This vertical screw raises and lowers the glass-carrying head of a rotary evaporator. It must hold the head with the power off, and turn by hand then. Heights are in mm from the underside of the top bearing.

- Bearing: bore 10, 0 to 8; an M10 nut 5 high sits on top
- Hand knob: 8 mm bore with a flat 3 from the axis, 19 to 27
- Lift nut: bronze, M14 × 2, covers −231 to −60 over the full stroke; it goes on from the lower end
- Coupling: 8 mm bore, up to −266, set screw at −272; the motor's shaft ends at −280

Raising takes 199 N, friction included. The gear motor turns at 300 rpm with up to 0.6 N m, which can press the carriage against a stop with about 625 N.

It runs greased, inside a column that is closed but for an 8 mm slot down one side, where the carriage's arm comes out. Please plan for 1,500 a year.

Holding without power decides the thread. On M14 × 2 the lead angle is atan(2 / (π × 12.7)) = 2.9°, below the 5.7° friction angle at a coefficient of 0.1, so the load cannot turn the screw. At 300 rpm the head still rises 10 mm/s.

The screw is turned from steel C45, 306 mm long, and zinc plated. The thread runs from −252 to −50, which leaves 21 mm below the nut's range and 10 mm above it. Below the thread come an 11 mm relief and an 8 mm end. Both are thinner than the thread's core, so the tool runs out and the nut slides on.

At the top, the full 14 mm forms a shoulder under the bearing. The seat is 10.006 mm for a light press fit. The M10 thread starts 1 mm below the bearing's top, so its nut really clamps the ring.

Each end has a flat 3 mm from the axis. Counted as only 7 mm round, the end sees 16 × 600 / (π × 7³) = 9 MPa.

CAD program (FreeCAD, mm):

```python
"""Lead screw, upright as fitted. Heights here count from the bench: the underside of the top bearing is at 466."""

import FreeCAD as App
import Part
from FreeCAD import Vector

TOP = 166
COLUMN_TOP = 470
CAP_T = 10
LIFT_DOWN = -17
LIFT_UP = 128
LEAD_D = 14
TOP_BEARING_Z = COLUMN_TOP - 4
COUPLING_Z = TOP + 6
CARRIAGE_Z = 256
HAND_KNOB_Z = COLUMN_TOP + CAP_T + 1
HAND_KNOB_H = 15


def turned(profile):
    points = [Vector(x, 0, z) for x, z in profile]
    face = Part.Face(Part.makePolygon(points + [points[0]]))
    return face.revolve(Vector(0, 0, 0), Vector(0, 0, 1), 360)


LEAD_FROM, LEAD_TO, LEAD_TOP = COUPLING_Z + 15, TOP_BEARING_Z, HAND_KNOB_Z + HAND_KNOB_H - 3
LEAD_THREAD, KNOB_STUB = (CARRIAGE_Z + LIFT_DOWN - 25, CARRIAGE_Z + LIFT_UP + 32), LEAD_TOP - 11
LEAD_SCREW = [(0, LEAD_FROM), (3.5, LEAD_FROM), (3.99, LEAD_FROM + 0.5), (3.99, LEAD_THREAD[0] - 8), (5.5, LEAD_THREAD[0] - 8), (5.5, LEAD_THREAD[0] - 1.5), (LEAD_D / 2, LEAD_THREAD[0]),
              (LEAD_D / 2, LEAD_TO), (5.003, LEAD_TO), (5.003, LEAD_TO + 6), (5, LEAD_TO + 7), (5, KNOB_STUB - 1), (4.04, KNOB_STUB), (4.04, LEAD_TOP - 0.5), (3.5, LEAD_TOP), (0, LEAD_TOP)]
LEAD_FLATS, FLAT_L = [(3, LEAD_FROM + 1), (3, KNOB_STUB + 1)], 11  # for coupling and knob

screw = turned(LEAD_SCREW)
for x, z in LEAD_FLATS:
    screw = screw.cut(Part.makeBox(4, 10, FLAT_L, Vector(x, -5, z)))

result = screw
Part.show(result)
```
